Please design the body of a roll-in nut for an aluminium T-slot. Heights are from the underside of the slot's lips, positive into the slot.

- **Slot:** mouth 6.2 mm, lips 3 mm thick, floor at 6.75 mm and 5.5 mm wide. The room is 16.3 mm wide under the lips and narrows at 45 degrees. The body enters through the mouth and turns under the lips, which yield at 200 MPa.
- **Screw:** M3 x 0.5, 6H, entering from the mouth. It pulls 2.2 kN at 1.3 N m, and the body must not turn.
- **Ball:** 4 mm, on the slot's centreline. Its top stops at 7.3 mm and must press in 1.2 mm, flush with the body. The body alone retains it.
- **Spring:** 3.8 mm outside, standing at 1.2 mm, under the ball.

Maximum length is 18 mm. Workshops may be damp. We need 200,000 a year.

The body must pass a 6.2 mm mouth yet bear widely under the lips. A 10.2 mm wide section does both: its back is a rounded ridge, and a 0.8 mm hollow in the clamping face leaves 5.7 mm between them. The shoulders carry 2.2 kN at about 50 MPa on average. A 6.0 mm step enters the mouth to stop the body turning.

The section is constant, so I use cold-drawn S235 bar, drilled and tapped in strips and then parted to 16 mm. Zinc plating helps to protect it from damp.

The M3 thread and the ball's pocket sit in line, 6.8 mm apart. Countersinks at both ends leave 4.4 mm of full thread. The pocket is 4.1 mm across, with a flat floor for the spring and 0.8 mm of steel beneath.

Mild steel can be staked, so two dents 0.2 mm deep in the ridge push lips over the ball. They leave a 3.75 mm opening, and no separate retainer is needed.

The model, in CadQuery:

```python
"""Body. The staked body: the metal of each dent has flowed into a lip that keeps the ball in.

Z points into the slot from the step's face, so each height here is 0.4 more than from the underside of the lips.
"""

from math import acos, atan2, cos, radians, sin, tan
import cadquery as cq

LENGTH = 16  # the ends are parted off, as the saw takes no drawn bar so short
WIDTH = 10.2
HEIGHT = 6.5
RIDGE_R = 2
FLANK_R = 20
TIP_R = 0.6
STEP_W = 6  # drawn to h11; enters the 6.2 mouth of slot I6 (30 mm aluminium profile), even at 6.05
STEP_H = 0.4  # the shoulders bear under the slot's lips at this height
RIB_R = 0.2
ROOT_R = 0.1
HOLLOW_W = 4.6  # passes round the slot's lip as the nut rolls in
HOLLOW_H = 0.8  # leaves 5.7 from hollow to ridge, to pass the mouth
HOLLOW_BLEND = 1.2
EDGE_R = 0.1  # tumbled ends
THREAD_D = 3
THREAD_Y = -3.1
SINK_D = 5.2
SINK_ANGLE = 90
ENTRY_D = 3.4  # lead-in for the screw, in the hollow
BALL_D = 4
BALL_Y = 3.7
PROUD = 1.2  # the ball over the ridge, and its stroke
BALL_Z = HEIGHT + PROUD - BALL_D / 2
POCKET_D = 4.1  # a stock drill, 0.1 over the ball
POCKET_DEPTH = 4.9  # blind, with a flat floor
PUNCH_D = 5
DENT_DEPTH = 0.2
LIP_Z = HEIGHT - DENT_DEPTH / 2  # each lip's crest rides up on the ball
LIP_ANGLE = 20  # the lips' undersides lean over the ball


def make_bar():
    """The drawn bar: each flank is one arc, tangent to the ridge and to a shoulder's tip."""
    ridge = cq.Vector(0, HEIGHT - RIDGE_R)
    tip = cq.Vector(WIDTH / 2 - TIP_R, STEP_H + TIP_R)
    to_ridge, to_tip, span = FLANK_R - RIDGE_R, FLANK_R - TIP_R, tip - ridge
    lean = acos((to_ridge**2 + span.Length**2 - to_tip**2) / (2 * to_ridge * span.Length))
    angle = atan2(span.y, span.x) - lean
    centre = ridge + cq.Vector(cos(angle), sin(angle)) * to_ridge
    low, high = (centre + (p - centre).normalized() * FLANK_R for p in (tip, ridge))
    rib_in, rib_out, root = (HOLLOW_W / 2, 0), (STEP_W / 2, 0), (STEP_W / 2, STEP_H)
    bar = (
        cq.Workplane("XZ", origin=(0, LENGTH / 2, 0))
        .moveTo(-HOLLOW_W / 2, 0)
        .threePointArc((0, HOLLOW_H), rib_in)
        .lineTo(*rib_out)
        .lineTo(*root)
        .lineTo(tip.x, STEP_H)
        .tangentArcPoint((low.x, low.y), relative=False)
        .tangentArcPoint((high.x, high.y), relative=False)
        .tangentArcPoint((-high.x, high.y), relative=False)
        .tangentArcPoint((-low.x, low.y), relative=False)
        .tangentArcPoint((-tip.x, STEP_H), relative=False)
        .lineTo(-STEP_W / 2, STEP_H)
        .lineTo(-STEP_W / 2, 0)
        .close()
        .extrude(LENGTH)
    )
    for (x, z), radius in ((rib_in, HOLLOW_BLEND), (rib_out, RIB_R), (root, ROOT_R)):
        for side in (-x, x):
            bar = bar.edges(cq.selectors.NearestToPointSelector((side, 0, z))).fillet(radius)
    return bar


def make_blank():
    """The body before staking: its pocket is still open to the ball."""
    entry_tip = HOLLOW_H + ENTRY_D / 2 / tan(radians(SINK_ANGLE / 2))
    entry = (
        cq.Workplane("XZ", origin=(0, THREAD_Y, 0))
        .polyline([(0, 0), (ENTRY_D / 2, 0), (ENTRY_D / 2, HOLLOW_H), (0, entry_tip)])
        .close()
        .revolve(360, (0, 0, 0), (0, 1, 0))
    )
    return (
        make_bar()
        .faces("<Y or >Y")
        .edges()
        .fillet(EDGE_R)
        .copyWorkplane(cq.Workplane("XY", origin=(0, 0, HEIGHT)))
        .pushPoints([(0, THREAD_Y)])
        .cskHole(THREAD_D, SINK_D, SINK_ANGLE)
        .cut(entry)
        .pushPoints([(0, BALL_Y)])
        .hole(POCKET_D, POCKET_DEPTH)
    )


lean, wall = radians(LIP_ANGLE), POCKET_D / 2
lip_edge = BALL_D / 2 / cos(lean) - (LIP_Z - BALL_Z) * tan(lean)
lip_root = LIP_Z - (wall - lip_edge) / tan(lean)

dents = cq.Workplane("XY", origin=(0, BALL_Y, HEIGHT)).circle(PUNCH_D / 2).extrude(-DENT_DEPTH)

# the two lips, which run out into the flanks
lips = (
    cq.Workplane("YZ", origin=(0, BALL_Y, 0))
    .polyline([(lip_edge, LIP_Z), (wall, lip_root), (wall, HEIGHT - DENT_DEPTH)])
    .close()
    .revolve(360, (0, 0, 0), (0, 1, 0))
    .intersect(make_bar())
)

result = make_blank().cut(dents).union(lips)
```
